- Sits inside the right wall of a drone's pod, between the skin and a flat metal plate, and passes the pod's load to two carbon spars.
- Datum: main spar axis (x aft, z up); y from the pod's centre plane.
- Spars along y: 32 mm at (0, 0) and 14 mm at (75, -4).
- Plate: outer face at y = 72, 3 mm thick, from x = -32 to 90 and z = -22 to 22.
- Skin: inner face at y = 78.6, curved by about 0.1 mm over this height.
- M3 screws cross at (-25, -1) and (56, -1).
- A power lead whose plug needs 18 mm crosses at (35, -1). It must not rub on the plate, which has a 21.6 mm hole there.
- Load: 240 N vertically and 75 N m of pitching.
- Yearly need: 150.

This piece fills the 6.5 mm between a slightly curved skin and a flat plate, and gives the spars a seat. Pitching is the harder load: 75 N m over the 75 mm between the spars is 1000 N, or 11 MPa on the 14 mm spar's seat (14 x 6.5 mm). PA12 bears that easily.

The spar holes have 0.3 mm of play on the diameter for adhesive. The outline equals the plate's, 122 x 44 mm, so that the screws clamp solid material everywhere.

Round the power lead a bush of 21 mm outside and 18 mm bore stands out 4 mm. It passes through the plate and ends 1 mm beyond it, so the cable never touches the metal. Block and bush come out of the powder in one piece, with the outer face already shaped to the skin.

CAD program (CadQuery, mm):

```python
"""Saddle block. It is drawn in the whole drone's coordinates: the main spar's axis, the brief's datum, lies at x = 500, z = 316; y is the same."""

import math
import cadquery as cq

SIDES = (-1, 1)  # left, right
BOND = 0.3  # play of a bonded or sliding seat in printed and cut pieces, on the diameter
GLUE = 0.12
DRAFT = 1.5  # pod and booms fall away so much from their seam
POD_SKIN = 1.35
POD = [(0, 18, 274, 306, 4, 3.6, 292, 0), (7, 29, 262, 321, 3.2, 2.8, 294, 0), (20, 40, 247, 337, 3.1, 2.5, 295, 0),
       (48, 54, 230, 361, 3.3, 2.7, 296, 0), (92, 67, 218, 386, 4.3, 3.2, 296, 0), (150, 76, 208, 405, 7, 3.9, 296, 0),
       (205, 79, 198, 415, 10.5, 4.4, 296, 0), (232, 80, 196, 418, 11, 4.6, 296, 0), (440, 80, 196, 402, 9, 4.6, 296, 0),
       (706, 80, 196, 372, 4.8, 4.6, 296, 0), (754, 78, 196, 366, 4, 4.1, 292, 0), (830, 74, 202, 356, 3.3, 3.4, 287, 0),
       (900, 66, 211, 346, 2.9, 2.9, 284, 0), (972, 53, 224, 334, 2.4, 2.4, 281, 0), (1040, 35, 242, 311, 2, 2.1, 279, 0),
       (1075, 25.5, 252.5, 303.5, 2, 2, 278, 0), (1095, 21, 257, 299, 2, 2, 278, 0)]
M3_CLEAR = 3.4
REAR_LEAD_X, LEAD_Z = 535, 315
SPAR_X = 500
SPAR_Z = 316
SPAR_D = 32
REAR_X = 575
REAR_Z = 312
REAR_D = 14
SADDLE_X, SADDLE_Y, SADDLE_Z, SADDLE_THICK, SADDLE_SCREW_X = (468, 590), 72, (294, 338), 3, (475, 556)
SADDLE_BUSH_D = 21
POWER_WAY_D = 18  # an XT60 plug passes


def smooth(rows, count, shape=(1, 2, 3)):
    """Rows at even steps, on curves that pass through the given ones and never overshoot them."""
    steps = [math.hypot(b[0] - a[0], max(abs(b[i] - a[i]) for i in shape)) for a, b in zip(rows, rows[1:])]
    rates = [[(v - u) / h for u, v in zip(a, b)] for a, b, h in zip(rows, rows[1:], steps)]
    slopes = [rates[0], *([2 * p * q / (p + q) if p * q > 0 else 0 for p, q in zip(a, b)] for a, b in zip(rates, rates[1:])), rates[-1]]
    out = []
    for i in range(count):
        s, k = i * sum(steps) / (count - 1), 0
        while k < len(steps) - 1 and s > steps[k]:
            s, k = s - steps[k], k + 1
        t, h = s / steps[k], steps[k]
        out.append(tuple((1 + 2 * t) * (1 - t) ** 2 * a + t * (1 - t) ** 2 * h * p + t * t * (3 - 2 * t) * b + t * t * (t - 1) * h * q
                         for a, b, p, q in zip(rows[k], rows[k + 1], slopes[k], slopes[k + 1])))
    return out


def rim(row, up, t, draft):
    """A point of a row's outline, from the widest line (t = 0) to the seam above or below (t = 1). Fullness 2 is an ellipse, 5 nearly square."""
    x, half, bottom, top, above, below, mid, _ = row
    high, power = (top - mid, above) if up > 0 else (mid - bottom, below)
    angle = t * math.pi / 2 + 0.1 * math.sin(2 * math.pi * t)
    out, rise = abs(math.cos(angle)), abs(math.sin(angle))
    out, rise = (v * (out ** power + rise ** power) ** (-1 / power) for v in (out, rise))
    return cq.Vector(x, half * out, mid + up * (high - half * out * math.tan(math.radians(draft))) * rise)


def section(before, row, after, wall, draft):
    """A row's outline across x, set in by a wall that is measured square to the surface."""
    spans, step, edges = 9, 0.001, []

    def spot(up, t):
        way = (rim(row, up, min(t + step, 1), draft) - rim(row, up, max(t - step, 0), draft)).normalized()
        outward, lengthwise = cq.Vector(0, up * way.z, -up * way.y), rim(after, up, t, draft) - rim(before, up, t, draft)
        return rim(row, up, t, draft) - outward * (wall * math.hypot(1, lengthwise.dot(outward) / lengthwise.x))

    for up in (1, -1):
        points = [spot(up, k / spans) for k in range(spans + 1)]
        ways = [cq.Vector(0, 0, up * (points[1] - points[0]).Length), (spot(up, 0.99) - spot(up, 0.98)) * (100 / spans)]
        points[0] = cq.Vector(row[0], (spot(1, 0).y + spot(-1, 0).y) / 2, row[6])
        points[-1] = cq.Vector(row[0], 0, points[-1].z)
        edges += [cq.Edge.makeSpline([mirrored(p, s) for p in points], tangents=[mirrored(w, s) for w in ways],
                                     parameters=list(range(spans + 1)), scale=False) for s in SIDES]
    return cq.Wire.assembleEdges(edges)


def mirrored(v, side):
    return cq.Vector(v.x, side * v.y, v.z)


def pod_lining(span):
    """What is bonded into the pod's skins is cut from this."""
    rows = smooth(POD, round((POD[-1][0] - POD[0][0]) / 16))
    return cq.Workplane(obj=cq.Solid.makeLoft([
        section(rows[k - 1], rows[k], rows[k + 1], POD_SKIN + GLUE, DRAFT)
        for k in range(3, len(rows) - 3) if rows[k + 3][0] > span[0] and rows[k - 3][0] < span[1]]))


SPAR_WAYS = [(SPAR_X, SPAR_Z, SPAR_D + BOND), (REAR_X, REAR_Z, REAR_D + BOND)]
LEAD_WAY = (REAR_LEAD_X, LEAD_Z, POWER_WAY_D)
SADDLE_WAYS = [(x, LEAD_Z, M3_CLEAR) for x in SADDLE_SCREW_X]


def make_saddle_block():
    """Levels the pod's side for the saddle plate; its bush keeps the rear boom lead off the metal."""
    saddle = (
        cq.Workplane(origin=(SADDLE_X[0], SADDLE_Y, SADDLE_Z[0]))
        .box(SADDLE_X[1] - SADDLE_X[0], 20, SADDLE_Z[1] - SADDLE_Z[0], centered=False)
        .intersect(pod_lining(SADDLE_X))
    )
    bush = (
        cq.Workplane("XZ", origin=(REAR_LEAD_X, SADDLE_Y, LEAD_Z))
        .circle(SADDLE_BUSH_D / 2)
        .extrude(SADDLE_THICK + 1)
    )
    saddle = saddle.union(bush)
    for x, z, d in [*SPAR_WAYS, LEAD_WAY, *SADDLE_WAYS]:
        saddle = saddle.cut(cq.Workplane("XZ", origin=(x, 0, z)).circle(d / 2).extrude(-200))
    return saddle


result = make_saddle_block()
```
